Design the link on the inner side of an exoskeleton's lower leg, which ties the calf cuff to the ankle pivot. 80 are needed each year. Sizes are in mm from the ankle axis.

- Cuff: a rib with two holes for M5 screws, 30 apart, in a channel 24.9 wide. For shank lengths in 10 mm steps, the lower hole stands 135 to 255 above the axis. The calf lies against the link's other face, so nothing may stand out there.
- Cuff and ankle seats lie in one plane, with 5 of room across it at the ankle.
- Pivot: a flanged bush, 14 outside.
- Ankle pad: M3 screws at 24 and 38 above.
- Two 8.5 mm screw heads on the foot, 29 from the axis, 44.6° before and 39.6° behind straight down, must stop the foot at 26° toes down and 21° up.
- Loads: 450 N along the leg, with up to 206 unsupported; 60 N m at the stops.

With both seats in one plane the link can be a flat strip. I laser-cut it from 4.76 mm 7075, which is light and needs no folding.

The strip is 24 mm wide. Over 206 mm, pinned at both ends and reckoned with a hole all along, it buckles at π² x 71,000 x 171 / 206² = 2.8 kN, six times the load.

Sixteen M5 threads, 10 mm apart from 135 to 285 mm above the axis, set the length. Threads in the bar itself let the screws come through the cuff's rib and end flush, with no nut against the calf.

At the pivot the strip widens to an eye of 18 mm radius round the reamed bush seat. Below it, a tail 10 mm wide reaches 36 mm down and swings between the screw heads. A screw head meets its flank 27.5 mm below the axis. If this tail alone takes 60 N m, the force is 2,180 N. At its root, 10.2 mm away, that gives about 280 MPa, under 7075's yield of some 500.

The part in CadQuery (millimetres):

```python
"""Inner bar. Z is the ankle axis, measured from the middle of the foot. X runs down the leg, so places above the axis have a negative X."""

import math
import cadquery as cq

SHANK = 420
LEAD_IN = 0.4
PLATE_3_16 = 4.76
BAR_W = 24
BAR_START = 120
BAR_SCREWS = (195, 225)
INDEX_PITCH = 10
INDEX_STEPS = 6
EYE_R = 18
TAIL_R = 36
TAIL_W = 10
ANKLE_SEAT = 14
BAR_OUT = 63  # the bar's outer face, from the middle of the foot
BAR_IN = BAR_OUT - PLATE_3_16
ANKLE_PAD_SCREWS = (-24, -38)


def window(x, y, radius):
    """A plate with rounded corners."""
    return (
        cq.Workplane("XY", origin=((x[0] + x[1]) / 2, (y[0] + y[1]) / 2, BAR_IN))
        .rect(x[1] - x[0], y[1] - y[0])
        .extrude(PLATE_3_16)
        .edges("|Z")
        .fillet(radius)
    )


def ankle_bar(index_d):
    """The index holes set the shank's length."""
    first = BAR_SCREWS[0] - SHANK - INDEX_STEPS * INDEX_PITCH
    last = BAR_SCREWS[1] - SHANK + INDEX_STEPS * INDEX_PITCH
    return (
        window((BAR_START - SHANK, 0), (-BAR_W / 2, BAR_W / 2), 4)
        .union(cq.Workplane("XY", origin=(0, 0, BAR_IN)).circle(EYE_R).extrude(PLATE_3_16))
        .union(window((0, TAIL_R), (-TAIL_W / 2, TAIL_W / 2), 3))  # swings between the stops
        .edges("|Z")
        .filter(lambda e: abs(math.hypot(e.Center().x, e.Center().y) - EYE_R) < 0.01 and abs(e.Center().y) > 1)
        .fillet(3)
        .faces(">Z")
        .workplane(origin=(0, 0, BAR_OUT))
        .pushPoints([(x, 0) for x in range(first, last + 1, INDEX_PITCH)])
        .hole(index_d)
        .faces(">Z")
        .workplane(origin=(0, 0, BAR_OUT))
        .pushPoints([(x, 0) for x in ANKLE_PAD_SCREWS])
        .hole(3)
    )


def make_inner_bar():
    return (
        ankle_bar(5)
        .faces(">Z")
        .workplane(origin=(0, 0, BAR_OUT))
        .hole(ANKLE_SEAT)
        .faces("<Z")
        .edges(cq.selectors.NearestToPointSelector((0, 0, BAR_IN)))
        .chamfer(LEAD_IN)
    )


result = make_inner_bar()
```
